When this humanoid robot kneels, up to 470 N rests on the front of each knee. The left knee needs a guard that takes it.

Sizes are from the knee axis: up, forward, and sideways from the leg's middle.

- The guard is fixed to the shin's cover. That cover's front is 49 forward at 30 below the axis, 59 at 70 below and 65 at 120 below. Its upper edge is 33 below the axis. It is a hollow PA12 shell, 3 thick; its nearest screws hold it at both sides, 34 forward and 66 below the axis, on bosses that stand on the leg's frame. That frame's two side plates lie behind the cover, from 27.5 to 35.5 to each side, with their front edges about 42 forward at that height.
- The guard should also shield the joint itself, above that edge.
- The thigh's cover has a notch there, 56 wide, from the cover's lower edge at 14 above the axis to 62 above it. With the leg straight the guard lies in it. The knee bends from 0 to 130°.
- Keep 43 round the axis clear for the joint's turning parts.
- A thin dark facing panel will be glued to the front.
- No screws in the face that touches the floor.
- 50 a year.

The guard must match a curved cover behind and stand proud in front, so I print it solid in PA12 powder, with no hollow to crush, and paint it. Its back copies the shin cover's surface with 0.1 mm for glue, which avoids screws.

It runs from 104 below the axis to 26 above and is 52 mm wide at most. Where the thigh's notch begins it has narrowed to about 44 mm, so it keeps about 6 mm to each side.

Above the shin cover it stands free. There its back is cut away to about 58 mm forward of the axis, well clear of the 43 kept for turning parts. Near the root of this free end about 13 mm remain behind the front recess. With 470 N at the height of the axis, bending there stays under 10 MPa, which PA12 bears easily.

The shin's cover behind the guard does not bear it by itself. Each side of the cover takes 235 N to a screw boss some 25 mm beyond the guard's edge; on a strip 70 mm high and 3 mm thick that is up to 56 MPa, and PA12 breaks near 48. So I ask the cover's designer for two upright ribs inside, 8 mm wide and as high as the glued face, that rest on the front edges of the frame's side plates.

Resting ribs can only push. With the 470 N at the height of the axis, 33 mm above their top, the guard tips over them and pulls the cover forward below. The side screws, 33 mm under that top, would again get 235 N each through the same strip. So each rib also needs an M3 screw into the plate's front edge, put in from the front beside the guard, 80 mm below the axis, in a boss 10 mm wide. For these I ask the frame's designer for an M3 thread, 8 mm deep, in the front edge of each side plate. The two screws hold 470 × 33 / 47 = 330 N, 165 N each. Between the ribs the cover's front must be 6 mm thick: from the guard's edge to a rib is up to 10 mm, and on the lower 35 mm of the glued face 165 N then bend it with about 8 MPa. Cover and frame have none of this yet, and until they do the robot must not kneel on the guard. The model below is the guard alone: of the cover it holds only the outer surface.

A recess 1.2 mm deep in the front locates the facing panel.

CAD program (CadQuery, mm):

```python
"""Knee pad left."""

import math
import cadquery as cq

FAR = 400  # reach of a cut that goes right through


def paired(*spots):
    """The spots, then their mirror images in reverse: half an outline becomes a whole one."""
    return [*spots, *((-u, *rest) for u, *rest in reversed(spots))]


def even_sided(*rows):
    """Rows of a symmetric body, from z, half width, y from, y to and the corner cuts."""
    return tuple((z, -half, half, *rest) for z, half, *rest in rows)


SEAM = 0.8
REBATE = 1.2
BOND = 0.1

# An outer body is its rows and its softness: 0.5 is fully rounded, less leaves facets.
# A row is z, x from, x to, y from, y to, and how much the front and the rear corners are cut in x and y.
SHIN_SKIN = (((-356, -41, 41, -30, 40, 8, 8, 10, 10), (-300, -43, 43, -37, 54, 13, 13, 10, 10), (-240, -53, 53, -53, 60, 23, 23, 10, 10),
              (-180, -63, 61, -64, 62, 32, 33, 12, 12), (-120, -62, 64, -65, 62, 35, 36, 14, 14), (-70, -55, 62, -59, 58, 29, 29, 14, 14), (-30, -52, 53, -49, 50, 23, 23, 14, 14)), 0.42)
KNEE_PAD = (even_sided((-104, 18, -68, -30, 6, 5, 5, 5), (-60, 25, -73, -30, 7, 5, 5, 5), (-15, 26, -72, -30, 7, 5, 5, 5), (26, 20, -63, -30, 6, 5, 5, 5)), 0.3)

KNEE_CUSHION = paired((14, -100), (22, -40), (16, 22))
CUSHION_START = 50  # how far out from the body's axis it begins


def contour(row, soft):
    """The closed curve of one row: an octagon with blended corners."""
    z, x0, x1, y0, y1, fx, fy, bx, by = row
    corners = [cq.Vector(x, y, z) for x, y in ((x0 + bx, y1), (x0, y1 - by), (x0, y0 + fy), (x0 + fx, y0),
                                               (x1 - fx, y0), (x1, y0 + fy), (x1, y1 - by), (x1 - bx, y1))]
    poles = []
    for k, c in enumerate(corners):
        a, b = c + (corners[k - 1] - c) * soft, c + (corners[(k + 1) % 8] - c) * soft
        poles.append((corners[k - 1] + c) * 0.5)
        poles += [a * (1 - t) ** 2 + c * (2 * t * (1 - t)) + b * t ** 2 for t in (soft / 2, 0.5, 1 - soft / 2)]
    points = [(poles[k - 1] + p * 4 + poles[(k + 1) % len(poles)]) * (1 / 6) for k, p in enumerate(poles)]
    edge = cq.Edge.makeSpline(points, periodic=True, parameters=list(range(len(points) + 1)))
    return cq.Wire.assembleEdges([edge])


def evened(rows, count):
    """Rows at even steps, on curves that pass through the given ones and never overshoot them."""
    steps = [math.hypot(b[0] - a[0], max(abs(v - u) for u, v in zip(a[1:5], b[1:5]))) for a, b in zip(rows, rows[1:])]
    rates = [[(v - u) / h for u, v in zip(a, b)] for a, b, h in zip(rows, rows[1:], steps)]
    slopes = [rates[0], *([2 * p * q / (p + q) if p * q > 0 else 0 for p, q in zip(a, b)] for a, b in zip(rates, rates[1:])), rates[-1]]
    out = []
    for i in range(count):
        s, k = i * sum(steps) / (count - 1), 0
        while k < len(steps) - 1 and s > steps[k]:
            s, k = s - steps[k], k + 1
        t, h = s / steps[k], steps[k]
        out.append([(1 + 2 * t) * (1 - t) ** 2 * a + t * (1 - t) ** 2 * h * p + t * t * (3 - 2 * t) * b + t * t * (t - 1) * h * q
                    for a, b, p, q in zip(rows[k], rows[k + 1], slopes[k], slopes[k + 1])])
    return out


def skin(form, depth=0):
    """The form's body, or what lies deeper than depth under its surface; that runs past the open ends."""
    given, soft = form
    rows, last = [], len(given) - 1
    for k, row in enumerate(given):
        a, b = given[max(k - 1, 0)], given[min(k + 1, last)]
        sides = [row[i] + depth * math.hypot(1, (b[i] - a[i]) / (b[0] - a[0])) * (1 if i % 2 else -1) for i in range(1, 5)]
        past = depth / 10 * ((k == last) - (k == 0))
        rows.append((row[0] + past, *sides, *(cut - depth * (2 - math.sqrt(2)) for cut in row[5:])))
    loft = cq.Solid.makeLoft([contour(row, soft) for row in evened(rows, min(2 * len(rows), 20))])
    return cq.Workplane(obj=loft)


# the room behind the pad
back = (
    cq.Workplane("YZ")
    .polyline([(0, -120), (-44, -120), (-44, -34), (-58, -14), (-56, 40), (0, 40)])
    .close()
    .extrude(FAR, both=True)
    .edges("|X and <Y")
    .fillet(10)
)

# the rebate for the cushion, with a seam all round
rebate = (
    cq.Workplane("XZ")
    .workplane(offset=CUSHION_START)
    .polyline(KNEE_CUSHION)
    .close()
    .offset2D(SEAM / 2, "intersection")
    .extrude(FAR - CUSHION_START)
    .edges("|Y and (<X or >X)")
    .fillet(120 + SEAM / 2)
    .edges("|Y and (<Z or >Z)")
    .fillet(5 + SEAM / 2)
    .cut(skin(KNEE_PAD, REBATE))
)

result = skin(KNEE_PAD).cut(back).cut(skin(SHIN_SKIN, -BOND)).cut(rebate)
```
